- Two of these hold the lower pin of a tilt actuator on a crawler's rear guard; 80 a year.
- Datum: axis of the guard's cross pipe, stainless, 26.9 mm outside, 2.6 mm wall.
- Pin: an M12 bolt parallel to the pipe, 29 mm forward and 15 mm above that axis.
- Between the two lugs: a 26 mm long sleeve, 15.9 mm in diameter, and the actuator's 25 mm rod.
- The actuator pushes or pulls nearly upright with up to 1,200 N, shared by the pair.
- The joint to the pipe is permanent. Salt spray.

At 600 N a lug, stiffness and a good weld matter more than strength. I cut it by laser from 8 mm stainless 316, the same family as the pipe. The bolt presses its hole with 600 / (12.1 × 8) = 6 MPa.

A half-round saddle of 26.96 mm fits the pipe. It covers half the circumference, so the lug is set against the pipe from the front and has a long seam on both faces. That seam takes the 17 N m with which the actuator tries to turn the lug round the pipe.

The pin hole is 12.1 mm, only 0.1 mm over the bolt. A laser doesn't surely hold that through 8 mm of plate, so it cuts the hole to 11 mm and a drill opens it to size. At least 10 mm of plate stays round it, and the outline widens from there toward the saddle. The free corners are rounded.

CAD program (CadQuery, mm):

```python
"""Anchor lug, lying flat: x runs to the crawler's rear, y is up and z is the thickness. The cross pipe's axis is at x 423, y 77."""

import cadquery as cq

BRACKET_T = 8
PIPE_D = 26.9
REAR_BARS = ((223, 309), (423, 77))
SADDLE_D = PIPE_D + 0.06
ANCHOR = (394, 92)
ANCHOR_HOLE = 12.1


def outline(corners, thickness):
    """A flat plate from corners (x, y) or (x, y, radius)."""
    plate = cq.Workplane("XY").polyline([c[:2] for c in corners]).close().extrude(thickness)
    for x, y, r in (c for c in corners if len(c) > 2):
        plate = plate.edges(cq.selectors.NearestToPointSelector((x, y, thickness / 2))).fillet(r)
    return plate


saddle = cq.Workplane("XY").pushPoints([REAR_BARS[1]]).circle(SADDLE_D / 2).extrude(BRACKET_T)

lug = (
    outline([(431, 96), (392, 110, 14), (376, 104, 10), (378, 76, 12), (414, 58), REAR_BARS[1]], BRACKET_T)
    .cut(saddle)
    .faces(">Z")
    .workplane(origin=(0, 0, BRACKET_T))
    .pushPoints([ANCHOR])
    .hole(ANCHOR_HOLE)
)

result = lug
```
